Design the moving half of the fold in a drone's arm. Datum: on the arm's axis level with the hinge, x outward, y to the left.

- Outer tube: carbon, 39.9 mm, begins at x = 28, with 4.1 mm holes top and bottom at x = 44.
- Hinge: upright M5 bolt at (0, -35) between ears 36 mm apart, with two nylon washers 10 mm across and 1 mm thick.
- It folds 120° clockwise, onto a stop face 7.5 mm behind the hinge.
- Open, it meets the fixed half's 48 mm spigot at x = 23. The spigot is open toward the hinge.
- A locking sleeve of 45.4 mm bore slides over it and pulls on its outer end at x = 64. Tightened, it reaches in to x = 8. Vibration must not unscrew the sleeve.
- A 10 mm cable bundle passes at y = -12 and must survive folding.
- Lift of 147 N acts at x = 462.
- 9,000 a year, outdoors.

The part is a barrel with a hinge arm growing from one side, full of curved surfaces: a die casting, with only socket, groove and holes machined.

Lift makes 64.5 N m at the mating face, so the sleeve pulls with about 2.9 kN on the barrel's end ring. The barrel is 45 mm across, 0.2 mm clear of the sleeve all round, and holds 36 mm of bonded tube. Two grub screws pin the tube while the glue cures.

A groove at x = 57 takes a 42 × 2 mm O-ring. Its 42.3 mm floor leaves 1.55 mm under the sleeve, a squeeze of 22%, and that drag brakes the sleeve. Only 1.15 mm of metal is left under the groove, but the tube backs it.

The knuckle is 33.7 mm high, with a shallow cup on each face to keep its washer during assembly. Its heel meets the stop at 120°. The arm to the knuckle is a trough with a flared lip, over which the cables slide.

The part in CadQuery (millimetres):

```python
"""Outer fitting."""

import math
import cadquery as cq

DRAFT = 1
FINE_DRAFT = 0.6  # ribs, bosses and cores
SOCKET_D = 40
FOLD_ANGLE = 120
PIVOT_Y = -35
PIVOT_D = 5.1
EAR_R = 7
EAR_IN, EAR_OUT = 18, 24
STOP_FACE = 7.5  # behind the pivot
BUTT_X = 23
PIVOT_WASHER, PIVOT_CUP_D, PIVOT_CUP_H, PIVOT_LEAD_IN = (10, 5.3, 1), 12.8, 0.5, 6  # a cup on each face of the knuckle keeps its washer
KNUCKLE_H = EAR_IN - 1.15  # half its height, less a nylon washer and play
TONGUE_Y, TONGUE_EDGE, TROUGH_Y = -16, -2, -5  # the tongue is a trough that carries the leads
OUTER_BARREL_R, OUTER_TUBE_START, OUTER_BARREL_END, OUTER_BARREL_EDGE, TROUGH_D = 22.5, 28, 64, 0.6, 26.4
SLEEVE_RING_X = 57
SLEEVE_RING_D = 42.3
SLEEVE_RING_W = 2.8
GRUB_X = 44  # two grub screws pin the tube while its bond cures, and stay in under the sleeve


def polar(radius, angle):
    return radius * math.cos(math.radians(angle)), radius * math.sin(math.radians(angle))


def turned(point, angle):
    """A point of the plan, turned about the origin."""
    c, s = polar(1, angle)
    return point[0] * c - point[1] * s, point[0] * s + point[1] * c


def lean(height, draft=FINE_DRAFT):
    """How far a drafted wall leans over its height."""
    return abs(height) * math.tan(math.radians(draft))


def peg(diameter, z0, z1, draft=FINE_DRAFT):
    """A drafted round boss or core pin on the z axis, with that diameter at its tip, z1."""
    return (
        cq.Workplane("XZ")
        .polyline([(0, z0), (diameter / 2 + lean(z1 - z0, draft), z0), (diameter / 2, z1), (0, z1)])
        .close()
        .revolve(360, (0, 0), (0, 1))
    )


def along_trough(pin):
    """A pin on the z axis, laid along x on the trough's centre."""
    return pin.rotate((0, 0, 0), (0, 1, 0), 90).translate((0, TROUGH_Y, 0))


def tongue_relief(reach=30):
    """The room beside and in the outer fitting's tongue, where the inner spigot and the leads lie"""
    sections = []
    for x, grow in ((BUTT_X, 0), (-reach, lean(BUTT_X + reach))):
        wide = OUTER_BARREL_R + 2 + grow
        side, edge = TONGUE_Y - grow, TONGUE_EDGE - grow
        flat, trough = KNUCKLE_H - grow, TROUGH_D / 2 + grow
        sections.append(
            cq.Workplane("YZ", origin=(x, 0, 0))
            .moveTo(TROUGH_Y, -trough)
            .threePointArc((TROUGH_Y - trough, 0), (TROUGH_Y, trough))
            .lineTo(edge, trough)
            .lineTo(edge, flat)
            .lineTo(side, flat)
            .lineTo(side, wide)
            .lineTo(wide, wide)
            .lineTo(wide, -wide)
            .lineTo(side, -wide)
            .lineTo(side, -flat)
            .lineTo(edge, -flat)
            .lineTo(edge, -trough)
            .close()
            .val()
        )
    relief = cq.Workplane(obj=cq.Solid.makeLoft(sections, True))
    return relief.union(along_trough(peg(TROUGH_D, -EAR_R, 5 - EAR_R, 30)))  # a flared lip for the loom to slide over


def outer_port():
    """Leads the trough on into the tube, with steps of only 0.2 and 0.4 mm on the side where the loom runs"""
    return along_trough(peg(TROUGH_D - 0.4, OUTER_TUBE_START, BUTT_X, 1.5))


heel = [turned(p, FOLD_ANGLE) for p in ((-STOP_FACE, -1), (-STOP_FACE, 0.2 - EAR_R))]
barrel, groove, root, neck = OUTER_BARREL_R, SLEEVE_RING_W / 2, SLEEVE_RING_D / 2, TONGUE_Y + 2 - PIVOT_Y

knuckle = (
    cq.Workplane("XY", origin=(0, PIVOT_Y, 0))
    .moveTo(EAR_R, neck)
    .lineTo(-EAR_R, neck)
    .lineTo(-EAR_R, 0)
    .threePointArc(polar(EAR_R, 225), (0, -EAR_R))
    .lineTo(1, -EAR_R)
    .lineTo(*heel[0])
    .lineTo(*heel[1])
    .lineTo(EAR_R, 2)
    .close()
    .extrude(KNUCKLE_H, taper=DRAFT)
)

fitting = (
    cq.Workplane("XZ")
    .polyline([
        (1 - EAR_R, 0),
        (1 - EAR_R, barrel),
        (SLEEVE_RING_X - groove, barrel),
        (SLEEVE_RING_X - groove, root),
        (SLEEVE_RING_X + groove, root),
        (SLEEVE_RING_X + groove, barrel),
        (OUTER_BARREL_END - OUTER_BARREL_EDGE, barrel),
        (OUTER_BARREL_END, barrel - OUTER_BARREL_EDGE),
        (OUTER_BARREL_END, 0),
    ])
    .close()
    .revolve(360, (0, 0), (1, 0))
    .union(knuckle)
    .union(knuckle.mirror("XY"))
    .cut(tongue_relief())
    .cut(outer_port())
)

# cups for the washers; the neck is cored to an H section
rim = KNUCKLE_H + PIVOT_CUP_H
cup = (
    peg(PIVOT_CUP_D, KNUCKLE_H, rim, 5)
    .cut(peg(PIVOT_WASHER[0] + 0.2, rim, KNUCKLE_H, 5))
    .translate((0, PIVOT_Y, 0))
)
neck_core = (
    cq.Workplane("XY", origin=(0, PIVOT_Y + 11, -KNUCKLE_H))
    .placeSketch(cq.Sketch().rect(7, 8).vertices().fillet(2.5))
    .extrude(KNUCKLE_H * 7 / 8, taper=2)
)
fitting = (
    fitting.union(cup)
    .union(cup.mirror("XY"))
    .cut(neck_core)
    .cut(neck_core.mirror("XY"))
)

socket = (
    cq.Workplane("XZ")
    .polyline([
        (OUTER_BARREL_END, 0),
        (OUTER_BARREL_END, SOCKET_D / 2 + 0.5),
        (OUTER_BARREL_END - 0.5, SOCKET_D / 2),
        (OUTER_TUBE_START, SOCKET_D / 2),
        (OUTER_TUBE_START, 0),
    ])
    .close()
    .revolve(360, (0, 0), (1, 0))
)
grub_holes = cq.Workplane("XY").center(GRUB_X, 0).circle(4 / 2).extrude(EAR_OUT, both=True)

result = (
    fitting.cut(socket)
    .cut(grub_holes)
    .copyWorkplane(cq.Workplane("XY", origin=(0, 0, KNUCKLE_H)))
    .pushPoints([(0, PIVOT_Y)])
    .cskHole(PIVOT_D, PIVOT_LEAD_IN, 90)
)
```
